Design the forked body that swings ±130° at a robot's wrist and carries the tool drive. Datum: wrist centre, x toward the tool, y along the bend axis.

- Between the cheeks turns a round tongue, radius 70, from y = −56 to 56. Its neck runs back along −x, 86 mm high as far as x = −110.
- Bend reducer on the +y side: 182 mm case, 221 mm flange seated at y = 78, twelve M8 on 204 mm.
- On the −y side, two 58 mm bearing sleeves parallel to y, at x = 0 and 115. Their flanges rest at y = −90 on four M5 each, on 72 mm. From y = −57 to −32 the sleeves are only 55 mm across.
- Outside them run gears of 142 and 96 mm diameter, under a cover that seats at y = −112.
- Tool reducer at x = 147: 58 mm spigot, six M10 in pairs on 87 mm, and a 10 mm diamond pin at y = 5.85, z = −41.59. A bevel shaft runs back from it to the second sleeve's shaft.

Peak torque is 2,600 N·m about the bend axis. Grease inside, chips outside. 1,500 a year.

Two cheeks joined by a bridge, with gear rooms in the bridge and the near cheek, make a shape that is cast far more easily than built up. I choose ductile iron, sand-cast with cores between the cheeks and in the bridge, mill it from three sides and drill the grease ports from two more.

The cheeks start at y = ±58, 2 mm clear of the tongue. The bridge begins at x = 74, 4 mm outside the tongue's radius. At 130°, though, its rounded rear corners alone would come within 0.1 mm of the neck, and the grease ports' bosses within 0.7 mm. Castings stray by 1 mm or more, so they could strike. A flat along the neck's side at each end of the swing therefore takes 3 mm off those corners and 2.4 mm off the bosses' rear edges, which leaves 3 mm.

The bridge is also the gearbox for the second shaft. At that shaft's bore, 57 to 58 mm across, it is about 88 mm high and 134 wide, with a section modulus near 138,000 mm³. 2,600 N·m gives 19 MPa.

The near cheek has a teardrop-shaped pocket that clears both gears by 6 mm. The sleeves' bores and seats are machined from the same side, so their spacing of 115 mm is held in one setting. The second sleeve's 55 mm end would have only 1 mm all round in the bridge's cast 57 mm bore, and a core can shift by as much. Its machined 58 mm bore therefore runs on past that end, to y = −31, which leaves 1.5 mm all round. The nose face and its pilot centre the tool reducer. Tapped ports in the bridge let grease in and out.

The bridge's thick foot is slow to freeze, so the first castings should be cut open there.

The model, in build123d:

```python
"""Wrist body."""

import math
from collections import namedtuple
from functools import cache
from build123d import *

X_OF = {"+X": (0, 1, 0), "-X": (0, -1, 0), "+Y": (1, 0, 0), "-Y": (1, 0, 0), "+Z": (1, 0, 0), "-Z": (1, 0, 0)}


def facing(way, x=0, y=0, z=0):
    """A work plane through x, y, z that looks the given way."""
    return Plane((x, y, z), X_OF[way], tuple(int(way[0] + "1") * (axis == way[1]) for axis in "XYZ"))


def polar(r, angle):
    return r * math.cos(math.radians(angle)), r * math.sin(math.radians(angle))


def circle_of(count, pcd, start=0):
    return tuple(polar(pcd / 2, start + 360 * k / count) for k in range(count))


def clusters(each, pcd, step):
    """Three groups of bolts, between a reducer's three crankshafts."""
    return tuple(polar(pcd / 2, middle + step * (k - (each - 1) / 2)) for middle in (60, 180, 300) for k in range(each))


def pilot(d):
    """A bore too large for the boring head: it is milled, with room for the mill's tolerance."""
    return round(1.0006 * d, 1)


def zero_hole(plane):
    """One of the two holes that a gauge bridges when their axis stands at zero."""
    return Holes(plane, ((0, 0),), *ZERO_HOLE, through=False)


def dowel_hole(plane, rv, turn=0, hand=1):
    """For the diamond pin that clocks a reducer's carrier on its pilot; hand is -1 on the carrier's own face."""
    return Holes(plane, (polar(rv.dowel_circle / 2, turn + hand * DOWEL_ANGLE),), DOWEL[0], DOWEL[1] / 2 + 0.5, "reamed", False)


Holes = namedtuple("Holes", "plane points d depth kind through sink", defaults=("plain", True, None))  # kind: plain, tapped, reamed; sink: counterbore d, depth
Seat = namedtuple("Seat", "plane d high open", defaults=(0,))  # a machined round floor, cleared to high above it; open: the hole already there
Flat = namedtuple("Flat", "plane length width high")  # a machined oblong face
Bearing = namedtuple("Bearing", "bore d width")
Reducer = namedtuple("Reducer", "flange case carrier race spigot bore flange_z plate disc length pins pin_circle pin throw "
                                "cam journal m sun crank face case_bolts case_m case_tapped bolts bolt_m through dowel_circle bearing")
DRAFT = 1.5
STOCK = 3
DOWEL, DOWEL_ANGLE, ZERO_HOLE = (10, 20), 98, (6, 8)
PITCH = {3: 0.5, 4: 0.7, 5: 0.8, 6: 1, 8: 1.25, 10: 1.5, 12: 1.75, 16: 2}
TAP_DRILL = {3: 2.5, 4: 3.3, 5: 4.2, 6: 5, 8: 6.8, 10: 8.5, 12: 10.2, 16: 14}
B6908 = Bearing(40, 62, 12)
B6806 = Bearing(30, 42, 7)
BEND_RV = Reducer(221, 182, 152, 172, 98, 50, (22, 46), 26, 11, 66, 36, 164, 6, 1.4, 28, 18, 1.5, 24, 36, 10,
                  circle_of(12, 204, 15), 8, False, clusters(4, 120, 13), 8, True, 118, B6908)
TWIST_RV = Reducer(159, 133, 108, 124, 58, 28, (12, 30), 18, 7, 45, 48, 117, 4, 0.8, 20, 12, 1, 24, 39, 7,
                   circle_of(12, 146, 15), 6, True, clusters(2, 87, 22), 10, True, 84, B6806)
LAY_X = 115
TRUNNION_D = 58
TRUNNION_SCREWS = circle_of(4, 72, 45)
TONGUE_Y = 56
FORK_Y = 58
CHEEK_Y = 112
POCKET_Y = -90
NEAR_R = 116
FAR_R = 119
NOSE_X = 147
COVER_SCREWS = (*(polar(98, a) for a in (60, 108, 156, 204, 252, 300)), *((LAY_X + 36, z) for z in (-52, 52)))
PORT_X, PORT_Z = 110, 50  # the bosses of the mitres' grease ports
WRIST_BODY_CUTS = {
    "case seat": Seat(facing("+Y", y=TONGUE_Y + BEND_RV.flange_z[0]), 223, STOCK + 1, 170),
    "case bore": Seat(facing("+Y", y=TONGUE_Y - 2), pilot(BEND_RV.case), BEND_RV.flange_z[0] + 2, 136),
    "case bolts": Holes(facing("+Y", y=TONGUE_Y + BEND_RV.flange_z[0]), BEND_RV.case_bolts, 8, 13, "tapped", False),
    "cover face": Flat(facing("-Y", 36, -CHEEK_Y), 320, 244, STOCK + 1),
    **{f"{name} face": Seat(facing("-Y", x, POCKET_Y), 90, STOCK + 1, 44) for name, x in (("cross", 0), ("lay", LAY_X))},
    **{f"{name} bore": Seat(facing("-Y", x, y), TRUNNION_D, y - POCKET_Y, 44) for name, x, y in (("cross", 0, -56), ("lay", LAY_X, -31))},  # the lay bore runs on past its sleeve's end
    **{f"{name} screws": Holes(facing("-Y", x, POCKET_Y), TRUNNION_SCREWS, 5, 9, "tapped", False) for name, x in (("cross", 0), ("lay", LAY_X))},
    "cover screws": Holes(facing("-Y", y=-CHEEK_Y), COVER_SCREWS, 6, 12, "tapped", False),
    "plugged tooling holes": Holes(facing("-Y", y=POCKET_Y - STOCK), ((-60, 0), (62, -50), (62, 50)), 10, STOCK - POCKET_Y - FORK_Y, "tapped"),
    "nose face": Seat(facing("+X", NOSE_X), 164, 46, 48),
    "nose bore": Seat(facing("+X", NOSE_X - 14), TWIST_RV.spigot, 14, 48),
    "nose bolts": Holes(facing("+X", NOSE_X), tuple((-x, y) for x, y in TWIST_RV.bolts), 10, 17, "tapped", False),
    "nose dowel": dowel_hole(facing("+X", NOSE_X), TWIST_RV, 180),
    **{f"grease port {way}": Holes(facing(way, PORT_X, 14, side * PORT_Z), ((0, 0),), 10, 25, "tapped") for way, side in (("+Z", 1), ("-Z", -1))},
    "bend zero hole": zero_hole(facing("+Z", 0, -80, NEAR_R + 1)),
    "twist zero hole": zero_hole(facing("+Z", PORT_X, 0, PORT_Z)),
}
GEAR_ROOM = (76, 53)


def oblong(plane, length, width, r, at=(0, 0)):
    with BuildSketch(plane) as sketch, Locations(at):
        RectangleRounded(length, width, r)
    return sketch.sketch


def disc(plane, d, at=(0, 0)):
    with BuildSketch(plane) as sketch, Locations(at):
        Circle(d / 2)
    return sketch.sketch


def outline(plane, corners, r=0):
    """A polygon of corners (x, y) or (x, y, radius); r rounds those that name no radius."""
    if sum(a[0] * b[1] - a[1] * b[0] for a, b in zip(corners, [*corners[1:], corners[0]])) < 0:
        corners = corners[::-1]
    with BuildSketch(plane) as sketch:
        Polygon(*(c[:2] for c in corners), align=None)
        for c in corners:
            if radius := (c[2] if len(c) > 2 else r):
                fillet(sketch.vertices().sort_by_distance((*c[:2], 0))[0], radius)
    return sketch.sketch


def teardrop(plane, big, small, apart=LAY_X):
    """Two circles and the tangents between them."""
    angle = math.degrees(math.acos((big - small) / apart))
    (ax, ay), (bx, by) = polar(big, angle), polar(small, angle)
    with BuildSketch(plane) as sketch:
        with BuildLine():
            ThreePointArc((ax, ay), (-big, 0), (ax, -ay))
            Line((ax, -ay), (apart + bx, -by))
            ThreePointArc((apart + bx, -by), (apart + small, 0), (apart + bx, by))
            Line((apart + bx, by), (ax, ay))
        make_face()
    return sketch.sketch


def drafted(sketch, up, down=0, r_up=0, r_down=0, draft=DRAFT):
    """A body drawn both ways from a sketch in the parting, with draft and rounded rims."""
    way = sketch.face().normal_at()
    with BuildPart() as part:
        for amount, side in ((up, 1), (down, -1)):
            if amount:
                extrude(sketch.face() if side > 0 else -sketch.face(), amount, taper=draft)
        for r, end in ((r_up, -1), (r_down, 0)):
            if r:
                fillet(part.faces().sort_by(Axis((0, 0, 0), way))[end].edges(), r)
    return part.part


def spun(plane, corners):
    """A body of revolution about the plane's normal, from corners (r, z) or (r, z, radius)."""
    with BuildPart() as part:
        revolve(outline(Plane(plane.origin, plane.x_dir, -plane.y_dir), corners), Axis(plane.origin, plane.z_dir))
    return part.part


def rod(d, start, end, plane=Plane.XY, at=(0, 0)):
    return Solid.make_cylinder(d / 2, end - start, Plane(plane.from_local_coords((*at, start)), plane.x_dir, plane.z_dir))


def drill_depth(holes):
    """How deep the drill's full diameter goes."""
    return holes.depth + (0 if holes.through or holes.kind == "plain" else 3 * PITCH[holes.d] if holes.kind == "tapped" else 1)


def drill_size(holes):
    return TAP_DRILL[holes.d] if holes.kind == "tapped" else holes.d - 0.3 * (holes.kind == "reamed")


def hole_form(holes):
    """The room of one hole below its plane: counterbore, thread or bore, and the drill's point."""
    r, core, deep = holes.d / 2, drill_size(holes) / 2, drill_depth(holes)
    mouth = [(0, 8), (holes.sink[0] / 2, 8), (holes.sink[0] / 2, -holes.sink[1]), (r, -holes.sink[1])] if holes.sink else [(0, 0.5), (r, 0.5)]
    if holes.through:
        return spun(Plane.XY, mouth + [(r, -deep - 0.5), (0, -deep - 0.5)])
    pilot = [(core, -holes.depth), (core, -deep)] if core < r else []
    return spun(Plane.XY, mouth + [(r, -holes.depth), *pilot, (0, -deep - core * math.tan(math.radians(31 if holes.kind == "plain" else 20)))])


def machine(cuts):
    """Cuts faces, seats and holes into the part that is being built."""
    for cut in cuts.values():
        if isinstance(cut, Flat):
            extrude(oblong(cut.plane, cut.length, cut.width, 10), cut.high, mode=Mode.SUBTRACT)
        elif isinstance(cut, Seat):
            extrude(disc(cut.plane, cut.d), cut.high, mode=Mode.SUBTRACT)
        else:
            form = hole_form(cut)
            with Locations(cut.plane), Locations(*cut.points):
                add(form, clean=False, mode=Mode.SUBTRACT)


@cache
def wrist_body_skin():
    with BuildPart() as part:
        add(drafted(teardrop(facing("-Y", y=-FORK_Y), NEAR_R + 1.5, 75.5), CHEEK_Y + STOCK - FORK_Y, r_down=8))
        add(drafted(teardrop(facing("+Y", y=FORK_Y), FAR_R + 1.5, 62), CHEEK_Y - FORK_Y - 8, r_up=3, r_down=8))
        bridge = [(LAY_X - 41, -44, 36), (LAY_X - 3, -44), (NOSE_X + STOCK, -60), (NOSE_X + STOCK, 60), (LAY_X - 3, 44), (LAY_X - 41, 44, 36)]
        extrude(outline(facing("-Y"), bridge), FORK_Y + 9, both=True)
        extrude(oblong(Plane.XY, 22, 36, 10, (PORT_X, 8)), PORT_Z, both=True)
        for side in (-1, 1):  # flats that clear the neck by 3 at either end of the swing
            extrude(outline(facing("-Y"), [(71, side * 13), (103, side * 51), (71, side * 51)]), FORK_Y, both=True, mode=Mode.SUBTRACT)
        add(drafted(teardrop(facing("+Y", y=-CHEEK_Y - STOCK - 1), GEAR_ROOM[0] + 1, GEAR_ROOM[1] + 1), CHEEK_Y + 1 + POCKET_Y, r_up=3), mode=Mode.SUBTRACT)
        seat = TONGUE_Y + BEND_RV.flange_z[0] + STOCK
        add(spun(facing("+Y"), [(0, FORK_Y - 1), (87, FORK_Y - 1), (88, seat), (112.5, seat), (113.5, CHEEK_Y), (0, CHEEK_Y)]), mode=Mode.SUBTRACT)
        add(rod(158, NOSE_X + STOCK, 220, facing("+X")), mode=Mode.SUBTRACT)
    return part.part


@cache
def wrist_body_room():
    with BuildPart() as part:
        add(spun(facing("+Y", LAY_X), [(0, -96), (24, -96), (24, -60), (28.5, -57), (28.5, 30, 10), (0, 30)]))
        add(rod(52, LAY_X, NOSE_X + 6, facing("+X")))
        add(rod(56, LAY_X + 8, NOSE_X - 10, facing("+X")))
        add(rod(48, -96, -FORK_Y + 2, facing("+Y")))
    return part.part


with BuildPart() as part:
    add(wrist_body_skin())
    add(wrist_body_room(), mode=Mode.SUBTRACT)
    machine(WRIST_BODY_CUTS)

result = part.part
```
